A pin presses dropper tips into bottle necks. It hangs beside a vertical rod that a spring drives down, and this part joins the two.

- Rod: 30 mm, plain and hardened. All sizes are from its axis.
- Pin: stainless steel, 8 mm across with a 5 mm bore right through, which passes over the tip's spout; 113 mm long, parallel to the rod at 87.5 mm. It must come out for cleaning and be adjustable in height.
- Load: 310 N upward on the pin at each stroke, about 94 strokes a minute.
- Below: a swinging hub ends at the part's underside, and the part keeps it from rising more than 0.3 mm.
- Neighbours: vacuum heads up to 20 mm across come to 77 mm from the pin's axis on either side.
- 40 needed a year.

The load bends the bracket with 310 x 0.0875 = 27 N m at the rod. I mill it from 16 mm 6061 plate, 50 mm wide round the rod. Even if the 20 mm of metal beside the bore took the whole moment, the stress would be 32 MPa.

The arm narrows to 22 mm, which leaves the vacuum heads over 50 mm of air. Where it narrows it carries 310 x 0.0425 = 13 N m, or 14 MPa.

A slit and an M6 screw clamp the bracket at any height, so the fitter can set the 0.3 mm over the hub. Over only 16 mm of rod the moment becomes a couple of about 2.5 kN, so that screw has to be fully tight. The pin slides in an 8.1 mm hole, and an M5 set screw from the end face holds it. The pin's wall is only 1.5 mm, so this screw gets 1.5 N m and no more. It then presses with about 1.5 kN, and friction of 0.15 on both sides of the pin holds 450 N against the 310 N. Fully tight, it can squeeze the pin out of round, and the pin then jams in its hole. One screw frees it for cleaning.

The model, in build123d:

```python
"""Press bracket."""

from math import cos, radians, sin
from build123d import *

CLEAR = {4: 4.5, 5: 5.5, 6: 6.6, 8: 9, 10: 11, 12: 13.5}
LANE_Y = 290
POCKETS = 15
POCKET_R = 185
STEP = 360 / POCKETS
INFEED = 90 + 5 * STEP
WHEEL_Y = LANE_Y - POCKET_R * sin(radians(INFEED))
PRESS_AT = 90
SCREW_AT = 90 - 3 * STEP
ROD_D = 30
CAPPER_R = 330
CAPPER_X, ROD_Y = CAPPER_R * cos(radians(SCREW_AT)), WHEEL_Y + CAPPER_R * sin(radians(SCREW_AT))
RODS = [(-268, ROD_Y), (0, 655), (CAPPER_X, ROD_Y)]
ARM_T, CLAMP_W, CLAMP_L, CLAMP_BOLT, SLIT = 16, 50, 35, 24, 5
PRESS_D = 8
PRESS_EDGE = 12
X, Y, Z = Vector(1, 0, 0), Vector(0, 1, 0), Vector(0, 0, 1)
CUT = Mode.SUBTRACT


def polar(r, angle, centre=(0, 0)):
    return (centre[0] + r * cos(radians(angle)), centre[1] + r * sin(radians(angle)))


def station(angle, r=POCKET_R):
    return polar(r, angle, (0, WHEEL_Y))


def on(point, way=Z, x=None):
    """A place with its own z along way."""
    return Location(Plane(Vector(point), x_dir=x, z_dir=way))


PRESS_L = RODS[1][1] - station(PRESS_AT)[1]


def block(x0, x1, y0, y1, z0, z1, mode=Mode.ADD):
    with Locations(((x0 + x1) / 2, (y0 + y1) / 2, (z0 + z1) / 2)):
        Box(abs(x1 - x0), abs(y1 - y0), abs(z1 - z0), mode=mode)


def boss(d, points, way, length, mode=Mode.ADD):
    with Locations(*[on(p, way) for p in points]):
        Cylinder(d / 2, length, align=(Align.CENTER, Align.CENTER, Align.MIN), mode=mode)


def holes(d, points, way, depth):
    """A hole at a thread's major diameter is tapped."""
    boss(d, points, way, depth, CUT)


def split_clamp(t):
    """The bore on a lift rod, slit toward -x and drawn shut by an M6 screw."""
    holes(ROD_D, [(0, 0, 0)], Z, t)
    block(-CLAMP_L, 0, -SLIT / 2, SLIT / 2, 0, t, CUT)
    holes(CLEAR[6], [(-CLAMP_BOLT, -CLAMP_W / 2, t / 2)], Y, CLAMP_W / 2)
    holes(6, [(-CLAMP_BOLT, 0, t / 2)], Y, CLAMP_W / 2)


def outline(points, r=0, plane=Plane.XY):
    with BuildSketch(plane) as sketch:
        with BuildLine():
            FilletPolyline(*points, radius=r, close=True) if r else Polyline(*points, close=True)
        make_face()
    return sketch.sketch


def clamp_outline(*rest):
    return outline([(-CLAMP_L, CLAMP_W / 2), (-CLAMP_L, -CLAMP_W / 2), *rest], 5)


end = PRESS_L + PRESS_EDGE
with BuildPart() as part:
    extrude(clamp_outline((22, -CLAMP_W / 2), (45, -11), (end, -11), (end, 11), (45, 11), (22, CLAMP_W / 2)), ARM_T)
    split_clamp(ARM_T)
    holes(PRESS_D + 0.1, [(PRESS_L, 0, 0)], Z, ARM_T)
    holes(5, [(end, 0, ARM_T / 2)], -X, PRESS_EDGE)

result = part.part
```
